This is the side wall of a camera cradle through which the tilt motor turns the camera. Its outer face sits on the motor's bell: a 12.5 mm spigot on the tilt axis, 1.5 mm long, and four M3 threads on a 24 mm circle, at 45° to the upright. The motor fills the outer side, so these screws can only come from inside. A 6 mm thick base plate meets the inner face with its underside 40 mm below the axis; its end has two M2.5 threads, 8 mm before and behind the axis. A bracket is fixed on top, 28 mm above the axis, by one M4 thumb screw. A camera cable passes through on the axis. The motor gives up to 0.5 N m; at a 7 g parachute opening the wall carries about 57 N. Yearly need: 60.

Screws from several directions meet in this wall, and they set its thickness. At 8 mm, the M4 thread in the top edge has 2 mm of metal on each side, and the bell's M3 heads can be sunk 3 mm into the inner face with 5 mm left under them. It is milled from 7075, 28 mm wide and 68 mm high.

A 12.55 mm bore fits the motor's spigot and centres the cradle on the tilt axis; it goes right through, so the cable can follow. The four screws pass the wall into the bell.

At the foot two M2.5 screws enter the base from outside, with heads sunk 3.5 mm. Between base and bore a window of 14 x 13 mm takes out 4 g and leaves two 7 mm legs, ample for 57 N. The front edge stays plain: no part is fixed to it, so a thread and screw there would hold nothing.

The model, in CadQuery:

```python
"""Drive side."""

import cadquery as cq

BOTH = (1, -1)
PITCH = {2: 0.4, 2.5: 0.45, 3: 0.5, 4: 0.7}
CLEAR = {2: 2.4, 2.5: 2.9, 3: 3.4, 4: 4.5}
HEAD_ROOM = {2.5: 5, 3: 6}

SHAFT_HEAD = 12.5
SHAFT_PILOT = SHAFT_HEAD + 0.05
SIDE_T = 8
SIDE_HALF = 14
SIDE_TOP = 28
BASE_Z = -40
BASE_T = 6
BASE_SCREWS = [(s * 8, BASE_Z + BASE_T / 2) for s in BOTH]


def tapped(body, face, point, d, depth):
    """Blind threads, with the core hole three pitches deeper."""
    return (
        body.faces(face).workplane(origin=point).hole(d, depth)
        .faces(face).workplane(origin=point).hole(d - PITCH[d], depth + 3 * PITCH[d])
    )


def bell_seat(body):
    """The pilot bore and the four screws by which a link sits on a bell."""
    return (
        body.faces("<Z").workplane(origin=(0, 0, 0))
        .hole(SHAFT_PILOT)
        .faces("<Z").workplane(origin=(0, 0, 0))
        .polarArray(12, 45, 360, 4)
        .cboreHole(CLEAR[3], HEAD_ROOM[3], 3)
    )


def cradle_side():
    """The wall: the tilt axis is x = y = 0, y points up, and z runs from 0 (inside) to SIDE_T."""
    window_y0, window_y1 = BASE_Z + 11, -16
    window = (
        cq.Workplane("XY", origin=(0, window_y0, 0))
        .box(14, window_y1 - window_y0, SIDE_T, centered=(True, False, False))
        .edges("|Z").fillet(3.2)
    )
    wall = (
        cq.Workplane("XY", origin=(0, BASE_Z, 0))
        .box(2 * SIDE_HALF, SIDE_TOP - BASE_Z, SIDE_T, centered=(True, False, False))
        .edges("|Z and <Y").fillet(2)
        .faces(">Z").workplane(origin=(0, 0, SIDE_T))
        .pushPoints(BASE_SCREWS)
        .cboreHole(CLEAR[2.5], HEAD_ROOM[2.5], 3.5)
        .cut(window)
    )
    return tapped(wall, ">Y", (0, SIDE_TOP, SIDE_T / 2), 4, 8)


result = bell_seat(cradle_side())
```
